This is the foot of a table-mounted robot arm; it carries the first joint. Heights are from the table, angles about the joint's axis.
- Table: four M8 socket screws at 45°, 135°, 225° and 315°, and two 8 mm dowels at 90° and 270°, all on a 132 mm circle.
- Joint: Ø116.5 flange seated at 24.2 mm, with a Ø92.9 spigot 7 mm long. Ten M4 screws on a 103 mm circle, every 30° except 0° and 180°, reach 8.2 mm in. A 3 mm pin sits at 180°, 6 mm deep; an M3 screw enters radially at 0°, 3.5 mm below the seat.
- An 8 mm cable enters at 180°, 10 mm up, in a bush for an 11 mm hole. Inside, M3 screws hold its clip at (-38, -10) and the earth at (2, 33).
- Loose wire loops need 12 mm under the spigot.
- Load: 230 N m, tipping or twisting.
- Foot within 180 mm; 3,000 a year.

Nearly every interface is round, so I turn the plate from 6061-T6 bar and mill the rest. Ø149 leaves 4.25 mm of metal outside the 8.5 mm bolt holes.

The bolts stand 93 mm apart, so tipping pulls each with 230 / (2 × 0.0933) = 1.2 kN, light work for an M8. They clamp a 10 mm thick rim, in pockets 14.5 mm wide that clear their 13 mm heads and stop 0.5 mm short of the joint's seat.

The rim is bevelled from 19 mm down to 10 mm, except for a lug over the cable. There the full height leaves 3.5 mm of metal above the bush's hole.

A Ø93 bore takes the spigot and goes on down to a 4 mm floor. That leaves 13.2 mm under the spigot for the wire loops, and the floor holds the clip and earth threads. The M4 threads are 9.5 mm deep, a little more than the screws reach.

The part in CadQuery (millimetres):

```python
"""Base plate. Four M8 on a 132 circle. The rim is bevelled all round, but for the lug over the cable."""

import math
import cadquery as cq

SHOULDER_HEIGHT = 89.2


class Large:
    """The module of base, shoulder and elbow."""

    r, out = 58.5, 65  # barrel radius; output face from the origin
    flange_t = 3
    bolt, bolt_l, bolt_r, bolt_step, spigot_d = 4, 12, 51.5, 30, 93  # ten M4 in twist-lock slots


NECK = 0.25  # ports and flange rims are this much under the barrel's radius
LEAD_IN = 0.4
GREASE_DEPTH = 3.5  # the grease hole behind a port's face
GUIDE_PIN, GUIDE_L = 3, 8
BASE_D, BASE_BOLT_CIRCLE, BASE_RIM, BASE_TOP, BASE_FLOOR = 149, 132, 10, 19, 4
BASE_H = SHOULDER_HEIGHT - Large.out
LUG_ANGLE = 30
CABLE_Z = 10
BUSH_D = 11
CLIP_AT = (-38, -10)
PITCH = 0.7  # M4
Large.neck = Large.r - NECK


def polar(r, *angles):
    return [(r * math.cos(math.radians(a)), r * math.sin(math.radians(a))) for a in angles]


def above(z):
    return cq.Workplane("XY", origin=(0, 0, z))


def below(z):
    return cq.Workplane(cq.Plane((0, 0, z), (1, 0, 0), (0, 0, -1)))


def bolt_angles(s):
    """An even pitch, less the two places that the grease screw and the guide pin take."""
    return [a for a in range(0, 360, s.bolt_step) if a % 180]


def base_profile():
    r, bore = BASE_D / 2, Large.spigot_d / 2
    return [(0, 0), (r - 0.5, 0), (r, 0.5), (r, BASE_TOP - 0.5), (r - 0.5, BASE_TOP), (Large.neck, BASE_TOP), (Large.neck, BASE_H),
            (bore + LEAD_IN, BASE_H), (bore, BASE_H - LEAD_IN), (bore, BASE_FLOOR), (0, BASE_FLOOR)]


BASE_BOLTS = (45, 135, 225, 315)
BASE_POCKET = 14.5
EARTH_AT = (2, 33)

r, bevel = BASE_D / 2, BASE_TOP - BASE_RIM
base = cq.Workplane("XZ").polyline(base_profile()).close().revolve(360, (0, 0, 0), (0, 1, 0))

# the bevel, with a cone at each end of the lug
rim_cut = (
    cq.Workplane("XZ")
    .polyline([(r + 0.5, BASE_RIM - 0.5), (r + 0.5, BASE_TOP + 0.5), (r - bevel - 0.5, BASE_TOP + 0.5)])
    .close()
    .revolve(360 - 2 * LUG_ANGLE, (0, 0, 0), (0, 1, 0))
    .rotate((0, 0, 0), (0, 0, 1), LUG_ANGLE - 180)
)
lug_ends = (
    above(BASE_RIM - 0.5)
    .pushPoints(polar(r + 0.5, 180 - LUG_ANGLE, 180 + LUG_ANGLE))
    .eachpoint(cq.Solid.makeCone(0, bevel + 0.99, bevel + 1), True)
)
base = base.cut(rim_cut).cut(lug_ends)

# pockets for the bolt heads, open to the rim
pockets = (
    above(BASE_RIM)
    .polarArray(BASE_BOLT_CIRCLE / 2 + 10, BASE_BOLTS[0], 360, 4)
    .slot2D(20 + BASE_POCKET, BASE_POCKET)
    .extrude(BASE_H)
)
base = base.cut(pockets)

# interface threads, each with its tapping drill
thread_l = Large.bolt_l - Large.flange_t + 0.5
threads = polar(Large.bolt_r, *bolt_angles(Large))
base = (
    base.copyWorkplane(above(BASE_H))
    .pushPoints(threads)
    .hole(Large.bolt, thread_l)
    .pushPoints(threads)
    .hole(Large.bolt - PITCH, thread_l + 3 * PITCH)
)

# guide pin hole, reamed
guide = polar(Large.bolt_r, 180)
base = (
    base.copyWorkplane(above(BASE_H))
    .pushPoints(guide)
    .hole(GUIDE_PIN, GUIDE_L - 2)
    .pushPoints(guide)
    .hole(GUIDE_PIN - 0.2, GUIDE_L - 2 + 0.6)
)

# grease hole
base = (
    base.copyWorkplane(cq.Workplane("YZ", origin=(Large.neck, 0, BASE_H - GREASE_DEPTH)))
    .pushPoints([(0, 0)])
    .hole(3, Large.neck - Large.spigot_d / 2 + 1.1)
)

# bolt holes
base = (
    base.copyWorkplane(above(BASE_RIM))
    .pushPoints(polar(BASE_BOLT_CIRCLE / 2, *BASE_BOLTS))
    .hole(8.5, BASE_RIM + 0.3)
)

# locating holes, reamed, and the earth and clip threads
locating = polar(BASE_BOLT_CIRCLE / 2, 90, 270)
base = (
    base.copyWorkplane(below(0))
    .pushPoints(locating)
    .hole(8, 8)
    .pushPoints(locating)
    .hole(8 - 0.2, 8 + 0.6)
    .pushPoints([(x, -y) for x, y in (EARTH_AT, CLIP_AT)])
    .hole(3, BASE_FLOOR + 1)
)

# cable hole
base = (
    base.copyWorkplane(cq.Workplane("ZY", origin=(-r, 0, CABLE_Z)))
    .pushPoints([(0, 0)])
    .hole(BUSH_D, (BASE_D - Large.spigot_d) / 2 + 1)
)

result = base
```
